This housing holds a gimbal's control board and, below it, the fixed half of the yaw drive; the datum is the yaw axis at the underside of the housing's box, from which the drive's drum hangs, front −y. The drive's hub (flange 20.6 × 3 mm) seats facing down at z = −1.5, with three M1.6 screws evenly spaced on an 8 mm radius, one of them straight in front of the axis, a circlip needing 10.6 mm of room and a lead 8 mm behind the axis; the turning arm starts at z = −8.3, and its stop lug, 36° wide at radii 10.55 to 11.55 mm, rises to z = −4.5 and must travel 150° each way from straight behind the axis. The board's underside lies at z = 6.3 with screws at (±18, 8.8) and (±18, −11.2), its USB-C socket faces front at z = 4.7, a supply plug leaves rearward at x = 8, z = 9, and a lid closes at z = 10.5 with screws at (±20, ±20). It carries 0.12 kg at three times gravity, outdoors, 100 a year.

A thin box with a grooved drum beneath it suits nylon powder printing: no supports, and no mould for 100 a year. PA12 takes the small thread-forming screws directly, and the load, 0.12 × 9.81 × 3 = 3.5 N, is light.

The box is 46 mm square with 1.5 mm walls. Corner lobes bring it to 49 mm and make room for the 6 mm lid bosses. Four 4.6 mm posts hold the board at its height.

The drum is 25.5 mm in diameter. A 20.8 mm pilot centres the hub on a 1.5 mm floor, pierced for screws, circlip and lead. The stop groove runs through 342°: 300° of travel, the 36° lug and 3° of overrun at each end. The remaining 18° is the stop. Outside the groove the wall is 0.9 mm.

The USB port is wider in the inner 0.5 mm of the wall, to guide the board's socket into it as the board slides forward. The rear port crosses the lid's seam, because the supply plug leaves just below it.

The model, in FreeCAD:

```python
"""Gimbal base."""

import math
import FreeCAD as App
import Part
from FreeCAD import Vector

BOX_W, BOX_LOBE, BOX_LOBE_D, BASE_BOX_H, SHELL = 46, 18.5, 12, 10.5, 1.5
BOX_SCREWS, BOX_BOSS_D = [(x, y) for x in (-20, 20) for y in (-20, 20)], 6
CONTROLLER_T = 1.2
CONTROLLER_Z = 6.3
CONTROLLER_SCREWS = [(x, y) for x in (-18, 18) for y in (-10, 10)]
CONTROLLER_SHIFT = 1.2
INLET_AT = (8, 17.9)
INLET_SOCKET = (10, 2.9, 4.3)
USB_SLOT, USB_Z, REAR_PORT = (9.8, 4), 4.7, (12, 4)  # USB-C
YAW_RANGE = (-150, 150)
DRUM_D = 25.5
SEAM = (6.2, 6.8)
DRUM_ROOM_D = 21.4
HUB_FLANGE_T = 3
HUB_PILOT_D = 20.8
CIRCLIP_ROOM_D = 10.6
JOINT_SCREW_R = 8
JOINT_SCREW_ANGLES = (60, 180, 300)
WIRE_HOLE = 2
JOINT_HOLE = 1.9
LUG_HALF, LUG_Z, GROOVE_R, OVERRUN = 18, 3, 11.85, 3
YAW_LUG = 0
PILOT_17, PILOT_22 = 1.35, 1.75

Z_AXIS = Vector(0, 0, 1)


def polar(radius, angle):
    return radius * math.cos(math.radians(angle)), radius * math.sin(math.radians(angle))


def turn(points):
    """Revolves a profile of (radius, z) about the z axis."""
    corners = [Vector(r, 0, z) for r, z in points]
    return Part.Face(Part.makePolygon(corners + corners[:1])).revolve(Vector(0, 0, 0), Z_AXIS, 360)


def posts(d, z0, z1, at=((0, 0),)):
    return [Part.makeCylinder(d / 2, z1 - z0, Vector(x, y, z0)) for x, y in at]


JOINT_HOLES = [polar(JOINT_SCREW_R, a) for a in JOINT_SCREW_ANGLES]


def drum(z0, z1):
    r = DRUM_D / 2
    return turn([(0, z0), (r - 0.4, z0), (r, z0 + 0.4), (r, z1 - 0.4), (r - 0.4, z1), (0, z1)])


def stator_seat(lug, travel):
    """Pilot and screw holes for a stator hub, and the groove in which the rotor side's stop lug runs."""
    pilot = HUB_PILOT_D / 2
    seat = turn([(0, 0), (pilot, 0), (pilot, HUB_FLANGE_T - 0.5), (DRUM_ROOM_D / 2, HUB_FLANGE_T), (DRUM_ROOM_D / 2, SEAM[0]), (0, SEAM[0])])
    reach = LUG_HALF + OVERRUN
    start, end = lug - travel[1] - reach, lug - travel[0] + reach
    groove = Part.makeCylinder(GROOVE_R, SEAM[0] - LUG_Z + 0.4, Vector(0, 0, LUG_Z - 0.4), Z_AXIS, end - start)
    groove.rotate(Vector(0, 0, 0), Z_AXIS, start)
    return [seat] + posts(CIRCLIP_ROOM_D, -SHELL, 0) + posts(JOINT_HOLE, -SHELL, 0, JOINT_HOLES) + [groove]


def box_plan(inset, z):
    """A square with a round lobe at each corner, blended into the sides."""
    half, lobe, blend = BOX_W / 2 - inset, BOX_LOBE_D / 2 - inset, 3 + inset
    dx = half + blend - BOX_LOBE
    dy = math.sqrt((lobe + blend) ** 2 - dx ** 2)
    side = BOX_LOBE - dy  # where the straight side ends
    a = math.degrees(math.atan2(dy, dx))
    b = math.degrees(math.acos((half - BOX_LOBE) / lobe))

    def arc(x, y, r, a0, a1):
        points = [polar(r, angle) for angle in (a0, (a0 + a1) / 2, a1)]
        return Part.Arc(*[Vector(x + px, y + py, z) for px, py in points]).toShape()

    def line(x0, y0, x1, y1):
        return Part.LineSegment(Vector(x0, y0, z), Vector(x1, y1, z)).toShape()

    corner = [arc(half + blend, side, blend, 180, 180 - a)]
    if b < 45:  # the square's corner stands out of the lobe
        tip = BOX_LOBE + polar(lobe, b)[1]
        corner += [
            arc(BOX_LOBE, BOX_LOBE, lobe, -a, b),
            line(half, tip, half, half),
            line(half, half, tip, half),
            arc(BOX_LOBE, BOX_LOBE, lobe, 90 - b, 90 + a),
        ]
    else:
        corner.append(arc(BOX_LOBE, BOX_LOBE, lobe, -a, 90 + a))
    corner += [arc(side, half + blend, blend, 270 + a, 270), line(side, half, -side, half)]
    edges = [e.rotated(Vector(0, 0, 0), Z_AXIS, angle) for angle in (0, 90, 180, 270) for e in corner]
    return Part.Face(Part.Wire(edges))


def usb_port(length, height, depth):
    """A slot cut outwards from the inner face of the front wall."""
    r, x, y = height / 2, (length - height) / 2, SHELL - BOX_W / 2
    low, high = USB_Z - r, USB_Z + r
    wire = Part.Wire([
        Part.LineSegment(Vector(-x, y, low), Vector(x, y, low)).toShape(),
        Part.Arc(Vector(x, y, low), Vector(x + r, y, USB_Z), Vector(x, y, high)).toShape(),
        Part.LineSegment(Vector(x, y, high), Vector(-x, y, high)).toShape(),
        Part.Arc(Vector(-x, y, high), Vector(-x - r, y, USB_Z), Vector(-x, y, low)).toShape(),
    ])
    return Part.Face(wire).extrude(Vector(0, -depth, 0))


def rear_port(z):
    """The inlet's way out, which lies across the seam of base and lid."""
    width, height = REAR_PORT
    port = Part.makeBox(width, SHELL, height, Vector(INLET_AT[0] - width / 2, BOX_W / 2 - SHELL, z - height / 2))
    return port.makeFillet(1, [e for e in port.Edges if e.BoundBox.YLength > SHELL / 2])


# The joint's frame looks down, with its x axis along the box's y axis
joint = App.Placement(Vector(0, 0, -SHELL), App.Rotation(Vector(1, 1, 0), 180)).toMatrix()

part = box_plan(0, 0).extrude(Vector(0, 0, BASE_BOX_H))
part = part.makeChamfer(0.7, [e for e in part.Edges if e.BoundBox.ZMax < 0.01])
part = part.makeChamfer(0.25, [e for e in part.Edges if e.BoundBox.ZMin > BASE_BOX_H - 0.01])
part = part.cut(box_plan(SHELL, SHELL).extrude(Vector(0, 0, BASE_BOX_H)))

part = part.multiFuse(posts(BOX_BOSS_D, SHELL, BASE_BOX_H, BOX_SCREWS)).removeSplitter()
part = part.cut(posts(PILOT_22, SHELL, BASE_BOX_H, BOX_SCREWS))

part = part.fuse(drum(-SHELL - 1, SEAM[0]).transformed(joint)).removeSplitter()
part = part.cut(posts(DRUM_ROOM_D, 0, SHELL))
for tool in stator_seat(YAW_LUG, YAW_RANGE) + posts(WIRE_HOLE + 0.4, -SHELL, 0, [(JOINT_SCREW_R, 0)]):
    part = part.cut(tool.transformed(joint))

seats = [(x, y - CONTROLLER_SHIFT) for x, y in CONTROLLER_SCREWS]
part = part.multiFuse(posts(4.6, SHELL, CONTROLLER_Z, seats)).removeSplitter()
part = part.cut(posts(PILOT_17, SHELL, CONTROLLER_Z, seats))

for depth, wider in ((SHELL, 0), (0.5, 0.8)):  # the USB socket's port, and its lead-in
    part = part.cut(usb_port(USB_SLOT[0] + wider, USB_SLOT[1] + wider, depth))
part = part.cut(rear_port(CONTROLLER_Z + CONTROLLER_T + INLET_SOCKET[1] / 2))

result = part.removeSplitter()
Part.show(result)
```
